A robot arm's turret turns on a vertical axis and needs a mechanical end stop. One fixed, padded post stands beside it; this piece is the part on the turret that meets the post from either side.

- The turret's flat side face is 123 mm from the axis. Behind it are M10 threads at ±45 mm from the middle, on one level.
- The post's axis is 205 mm from the turret's axis. Its pad is 28 mm in diameter and reaches from 14.5 mm below to 10.5 mm above the screws' level.
- Contact must come 173° to either side of the middle position, in which the side face looks straight away from the post.
- The waist drive can press with up to 800 N m. Full-speed impacts are prevented elsewhere.
- Quantity: 12 a year.

Since one post serves both ends of a 346° travel, the lug's width sets the angle. At 7° short of half a turn the post is 205 × sin 7° = 25 mm off the lug's centreline. Less the pad's 14 mm radius, that leaves 11 mm, so the tip is 22 mm wide with parallel sides.

The tip reaches 92 mm from the turret's face, 10 mm past the post's axis. The drive presses there with 800/0.205 = 3.9 kN. Where the parallel tip begins, 22 mm nearer the turret, this gives 3900 × 22/(20 × 22²/6) = 53 MPa. From there the lug widens toward a foot 116 mm wide, which spreads the two screws.

I laser cut it from 20 mm 6061-T6. This thickness lies within the pad's height and covers a 16 mm screw head. The two 11 mm screw holes run through the foot, parallel to the plate, and are drilled in a jig. Then it is anodised.

The part in build123d (millimetres):

```python
"""Waist lug."""

import math
from functools import cache
from build123d import *

def both(*values):
    return [side * value for value in values for side in (-1, 1)]


CLEAR = {3: 3.4, 4: 4.5, 5: 5.5, 6: 6.6, 8: 9, 10: 11, 12: 13.5}
WAIST_LIMIT = 170
OVERRUN = 3
ARM_HALF = 95
RUN_GAP = 3
CHEEK_Z = ARM_HALF + RUN_GAP
NEAR_CHEEK_T = 25
TURRET_SCREW_X = both(45, 118)
WAIST_STOP_R = 205
WAIST_PAD = (20, 28, 25)
WAIST_LUG_T, WAIST_LUG_FOOT, WAIST_LUG_W = 20, (116, 20), round(2 * WAIST_STOP_R * math.sin(math.radians(180 - WAIST_LIMIT - OVERRUN)) - WAIST_PAD[1])
DOWN = (Align.CENTER, Align.CENTER, Align.MAX)


def facing(way, *points, x=None):
    """Places on a face that looks along the direction way."""
    return [Location(Plane(point, x_dir=x, z_dir=way)) for point in points]


def drill(places, d, depth):
    with Locations(*places):
        Cylinder(d / 2, depth, align=DOWN, mode=Mode.SUBTRACT)


WAIST_LUG_SCREWS = TURRET_SCREW_X[:2]


@cache
def make_waist_lug():
    """Held by two screws in the turret's side face. y runs out from that face, and z up from the lug's underside, 10 below the screws' level."""
    half, tip = WAIST_LUG_W / 2, WAIST_STOP_R + 10 - CHEEK_Z - NEAR_CHEEK_T
    width, depth = WAIST_LUG_FOOT
    side = [(width / 2, 0), (width / 2, depth), (30, depth), (half, tip - 32), (half, tip)]
    with BuildPart() as lug:
        with BuildSketch() as outline:
            Polygon(*side, *[(-x, y) for x, y in reversed(side)], align=None)
            fillet(outline.vertices().filter_by(lambda v: v.Y > 0), 3)
        extrude(amount=WAIST_LUG_T)
        drill(facing((0, 1, 0), *[(x, depth, WAIST_LUG_T / 2) for x in WAIST_LUG_SCREWS]), CLEAR[10], depth)
    return lug.part


result = make_waist_lug()
```
